- Passes the thrust of a lift's lead screw from its nut to the plate that carries the handler.
- Datum: the screw's axis, at the upper face of the nut's flange.
- Nut: flange 22 mm across, below the datum; collar 10.2 across, reaching 11.5 up; four 3.5 mm holes on a 16 mm circle, at 45° to the lift plate.
- Lift plate: an upright face 24 mm from the axis, with 4.5 mm holes 6 either side of the axis and 8 up.
- Room: the fixed lift column stands 14 mm from the axis, at right angles to the direction of the lift plate.
- Load: 30 N in normal lifting. If the lift runs onto its stop, the motor's holding torque of 330 N mm, at the driver's current, on an 8 mm lead gives 330 x 2π / 8 = 260 N, up or down.
- Dry indoor air.
- 150 a year.

The block only has to bridge 24 mm between nut and plate, so it is a plain piece of 6061-T6, milled to 36 x 24 x 16 mm. The 24 mm width leaves 2 mm to the column as the lift passes.

The bore is 10.4 mm, 0.1 mm larger all round than the nut's collar. The nut can therefore settle on the screw's axis before its four screws are tightened. Their M3 threads are 8 mm deep in the underside.

Two M4 threads, 11 mm deep, enter the end that meets the lift plate. They lie at half height, 8 mm from the upper and lower edges, so the joint is equally strong for thrust up and down. At 260 N the block pries on one edge and pulls the screws with 260 x 24 / 8 = 780 N, or 390 N each, which is light work for M4. The threads end more than 5 mm short of the bore.

The model, in CadQuery:

```python
"""Nut block."""

import cadquery as cq

POST_X = 278
POST_T = 20
LIFT_CAR = (58.8, 32, 16, 4, 25, 25, 4)
RAIL_X = POST_X - POST_T / 2
LEAD_AT = (276, 150)
NUT_CIRCLE = 16
SLIDE_X = RAIL_X - LIFT_CAR[2]
BLOCK_W, BLOCK_T, BLOCK_PITCH, NUT_SEAT = 24, 16, 12, 10.4
THREAD_PITCH = {2: 0.4, 3: 0.5, 4: 0.7, 5: 0.8, 6: 1}


def drill(body, spots, d, depth):
    """Holes at the spots, along the normal of their workplane."""
    return body.cut(spots.circle(d / 2).extrude(depth))


def tap(body, spots, m, depth):
    body = drill(body, spots, m, depth)
    return drill(body, spots, m - THREAD_PITCH[m], depth + 3 * THREAD_PITCH[m])


BLOCK_SCREWS = [(k * BLOCK_PITCH / 2, BLOCK_T / 2) for k in (-1, 1)]
BACK_X = SLIDE_X - LEAD_AT[0]

nut = (
    cq.Workplane("XY", origin=(BACK_X, 0, 0))
    .box(BLOCK_W / 2 - BACK_X, BLOCK_W, BLOCK_T, centered=(False, True, False))
)
nut = drill(nut, cq.Workplane("XY").pushPoints([(0, 0)]), NUT_SEAT, BLOCK_T)
nut = tap(nut, cq.Workplane("XY").polarArray(NUT_CIRCLE / 2, 45, 360, 4), 3, 8)
nut = tap(nut, cq.Workplane("YZ", origin=(BACK_X, 0, 0)).pushPoints(BLOCK_SCREWS), 4, 11)

result = nut
```
